A cable conduit runs round the foot of a robot's turning column and has to stay clear of it. Design the spacer that carries a conduit clamp there. Each robot has two, so 800 a year.

At the column end there is an M10 thread, 25 mm deep, in a painted cast surface, which is rounded to a 40 mm radius and has no machined seat. At the other end comes a bought clamp with an M10 stud 22 mm long. The clamp's seat must stand 130 mm off the column, and the conduit's centre lies another 52 mm out.

Take 40 N sideways at the conduit, from its weight and the column's starts and stops. The clamp must be set to the conduit's direction and the spacer tightened on its own, in a place where a spanner has little room to swing.

A slim spacer with a thread at each end is a lathe job, so it is turned from bright free-cutting bar and then blackened. The body is 18 mm across and 131 mm long. That leaves 4 mm of wall round the M10 thread in its outer end, which is 25 mm deep for the clamp's 22 mm stud.

The inner end is a 22 mm M10 stud. A 3 mm relief, 7.7 mm in diameter, keeps the end of the thread from holding the shoulder off the casting. On the bare casting the shoulder still can't seat fully: its flat face is 16 mm across, and on the 40 mm radius its edge stands up to 0.8 mm clear. So the column's designer is asked for a spot-face under each post, 20 mm across and 1 mm deep, which leaves a flat 17.8 mm wide across the curve. The body is 1 mm longer to suit, which keeps the clamp's seat 130 mm off the column, and 24 mm of the column's thread is left for the 22 mm stud. The relief is also the weakest section: 40 N × 183 mm gives 7.3 N·m, or about 160 MPa if the shoulder gave no support at all.

A hexagon 15 mm across flats and 12 mm long, which begins 24 mm above the shoulder, takes a spanner. A cross hole for a tommy bar would be simpler, but it misses the need where there is little room to swing: the bar finds a fresh grip only every 180°, and a spanner on the hexagon every 60°. The hexagon measures 17.3 mm over its corners, so it is milled on the same round bar.

CAD program (CadQuery, mm):

```python
"""Holder post."""

import math
import cadquery as cq

PITCH = 1.5
DRILL_POINT = 140
HOLDER_POST_L = 131  # it stands in a spot-face 1 mm deep
HOLDER_POST_D = 18
EDGE = 1


def point_of(d, angle=DRILL_POINT):
    return d / 2 / math.tan(math.radians(angle / 2))


HOLDER_THREAD, HOLDER_STUD = 10, 22
GROOVE_D, GROOVE_L = 7.7, 3
SPANNER_HEXAGON = (15, 24, 36)  # across flats, from z, to z

# Post with its stud, thread undercut and chamfered edges
r, stud_r = HOLDER_POST_D / 2, HOLDER_THREAD / 2
post = (
    cq.Workplane("XZ")
    .polyline([
        (0, -HOLDER_STUD),
        (stud_r - EDGE, -HOLDER_STUD),
        (stud_r, -HOLDER_STUD + EDGE),
        (stud_r, -GROOVE_L),
        (GROOVE_D / 2, -GROOVE_L),
        (GROOVE_D / 2, 0),
        (r - EDGE, 0),
        (r, EDGE),
        (r, HOLDER_POST_L - EDGE),
        (r - EDGE, HOLDER_POST_L),
        (0, HOLDER_POST_L),
    ])
    .close()
    .revolve(360, (0, 0), (0, 1))
)

# Tapped hole for the holder stud, with its pilot drill
depth = HOLDER_STUD + 3
pilot_d, pilot_depth = HOLDER_THREAD - PITCH, depth + 2 * PITCH
tapped = (
    cq.Workplane("XZ", origin=(0, 0, HOLDER_POST_L))
    .polyline([
        (0, 0),
        (stud_r, 0),
        (stud_r, -depth),
        (pilot_d / 2, -depth),
        (pilot_d / 2, -pilot_depth),
        (0, -pilot_depth - point_of(pilot_d)),
    ])
    .close()
    .revolve(360, (0, 0), (0, 1))
)

# Spanner hexagon
flats, z0, z1 = SPANNER_HEXAGON
around_hexagon = (
    cq.Workplane("XY", origin=(0, 0, z0))
    .circle(r + 1)
    .polygon(6, 2 * flats / math.sqrt(3))
    .extrude(z1 - z0)
)

result = post.cut(tapped).cut(around_hexagon)
```
